Close the gear room on the side of a robot's wrist, keeping grease in and coolant out. 200 a year.

The cover sits on a flat face of the aluminium hand housing. On that face, x runs from the bend axis toward the tool and z across. Three spur gears stand at x = 0, 39 and 78, with tip diameters of 37.5, 46.5 and 37.5. Their hubs reach 21 mm off the face and the middle one's screw head 21.4. Round the bend axis a bearing lies flush with the face, 65 mm outside. Its inner ring turns against the housing, along with a keeper plate 2.3 high that sweeps a 52 mm circle. A like keeper, 39 along x and 52 across, is fixed to the face round x = 78. At x = 106 the housing's round end plate begins, which rises 17 mm off the face.

The housing has M5 threads at (-39.5, 0), (-14, ±37), (40, ±39) and (94, ±39). The forearm's cuff passes 140 mm from the bend axis. The wrist's other side stands out 126 mm from the centre plane; this face is at 59, so stay within 67. Grease must be renewable without removing the cover.

The cover is a shallow box on a broad screwed rim, sand cast in A356: light, and cheap to form at this number.

The rim spans x = -46 to 104 and z = ±46, all within the cuff's path and 2 mm short of the end plate. It is 11 mm deep, faced flat and set on liquid sealant, with seven M5 x 20 screws.

The room inside is 23 mm deep, 1.6 clear of the highest screw head, and about 3 mm clear of the last gear's teeth and 2.4 of the keeper under it. Walls are 3.5 to 6 mm and the crown is 6. Overall the cover stands 29 mm off the face.

Round the bend axis a recess, 61 across and 3 deep, frees the turning inner ring and keeper. What remains of the rim overlaps the bearing's outer ring by 2 mm and keeps it in its seat.

Two M6 threads go through the crown, on opposite sides of the gear line. Fresh grease enters by one and pushes the old out of the other.

The model, in CadQuery:

```python
"""Gear cover. y runs outward from the wrist's centre plane, so the housing's face lies at y = 59."""

import cadquery as cq

CLEARANCE = {5: 5.5}
CHEEK_SIDE = (45, 59)
GEAR_COVER, GEAR_COVER_Y = (-46, 104, 46, 45, 12), (CHEEK_SIDE[1], 70, 88)
GEAR_COVER_SCREWS = [(-39.5, 0), (-14, -37), (-14, 37), (40, -39), (40, 39), (94, -39), (94, 39)]
DRAINS = [(18, 16), (60, -16)]


def sketch(left, right, half, left_radius, right_radius):
    """A rectangle, symmetric about x, with its own corner radius at each end."""
    return (
        cq.Sketch()
        .push([((left + right) / 2, 0)])
        .rect(right - left, 2 * half)
        .reset()
        .vertices("<X")
        .fillet(left_radius)
        .reset()
        .vertices(">X")
        .fillet(right_radius)
        .reset()
    )


def inset(outline, by):
    """An outline with each side moved in."""
    left, right, half, left_radius, right_radius = outline
    return left + by, right - by, half - by, left_radius - by, right_radius - by


def drafted(outline, start, end, lean):
    """A pad whose sides lean in by so many millimetres toward its end."""
    top = sketch(*inset(outline, lean)).moved(cq.Location((0, 0, start - end)))
    return (
        cq.Workplane("XZ", origin=(0, start, 0))
        .placeSketch(sketch(*outline), top)
        .loft(ruled=True)
    )


face, lip, crown = GEAR_COVER_Y

cover = (
    drafted(GEAR_COVER, face, lip, 0.4)
    .union(drafted((-33, 103.5, 33, 32, 20), lip, crown, 0.6))
    .faces(">Y")
    .edges()
    .fillet(5)
    .cut(drafted((-27, 100, 28.5, 26, 18), face, crown - 6, 0.6))
)

# screw holes, drains and the bore, all from the housing's face
cover = (
    cover.copyWorkplane(cq.Workplane("XZ", origin=(0, face, 0)))
    .pushPoints([(0, 0)])
    .hole(61, 3)
    .pushPoints(GEAR_COVER_SCREWS)
    .hole(CLEARANCE[5])
    .pushPoints(DRAINS)
    .hole(6)
)

result = cover
```
